- Mounts two small solenoid valves, one on the other, on top of a single post inside a liquid-handling instrument.
- Datum: the post's axis, at its top. The post is 12 mm square aluminium with an M3 thread 5 mm deep.
- Each valve is 36 x 16 x 10 mm with a flat base. The stack's centre is 4 mm to the left of the axis.
- Two M2 x 25 screws pass down through both valves, 16 mm left and 9 mm right of the axis.
- Load: 36 g of valves, and the pull of thin tubes during fitting.
- Splashes of saline are possible.
- One per instrument, 30 a year.

The valves cover the post, so the plate is fixed first and its screw must vanish beneath them. An M3 countersunk screw, 4 mm off the plate's centre, does that.

The long valve screws set the thickness. They pass 20 mm of valve and have 5 mm left, so a 6 mm plate takes all of it in through-tapped M2 holes and nothing protrudes below. The same 6 mm leaves an M3 x 10 screw 4 mm in the post's 5 mm thread.

The plate is 34 x 14 mm, 1 mm inside the valves all round, so it takes no room from the tubes beside them. It is 6061, which holds M2 threads, laser-cut, drilled and tapped in a jig and clear anodised against saline.

The model, in CadQuery:

```python
"""Selector plate. The origin is the centre of its underside, which lies on the post's top; the post's axis is at x = 4."""

import cadquery as cq

CLEARANCE = {2: 2.4, 2.5: 2.9, 3: 3.4, 4: 4.5}
PLATE = 6
SHEET = 2
DOCK_X = -22
VALVE_Y = 65.5
VALVE_HEAD = 16.5
VALVE_PLATE_Y = VALVE_Y + VALVE_HEAD + SHEET
PILLAR = 12
PILLARS = [(DOCK_X - 97, VALVE_PLATE_Y + PILLAR / 2), (DOCK_X + 97, VALVE_PLATE_Y + PILLAR / 2), (116, 34)]
SELECTOR_L = 36
SELECTOR_W = 16
SELECTOR_X = 112
SELECTOR_SCREWS = (-12, 13)


def sunk(m):
    """For an ISO 10642 screw."""
    return CLEARANCE[m], round(2.24 * m + 0.05, 1), 90


plate = (
    cq.Workplane("XY")
    .rect(SELECTOR_L - 2, SELECTOR_W - 2)
    .extrude(PLATE)
    .edges("|Z")
    .fillet(2)
    .faces(">Z")
    .workplane(origin=(0, 0, PLATE))
    .pushPoints([(PILLARS[2][0] - SELECTOR_X, 0)])
    .cskHole(*sunk(3))
    .pushPoints([(x, 0) for x in SELECTOR_SCREWS])
    .hole(2)
)

result = plate
```
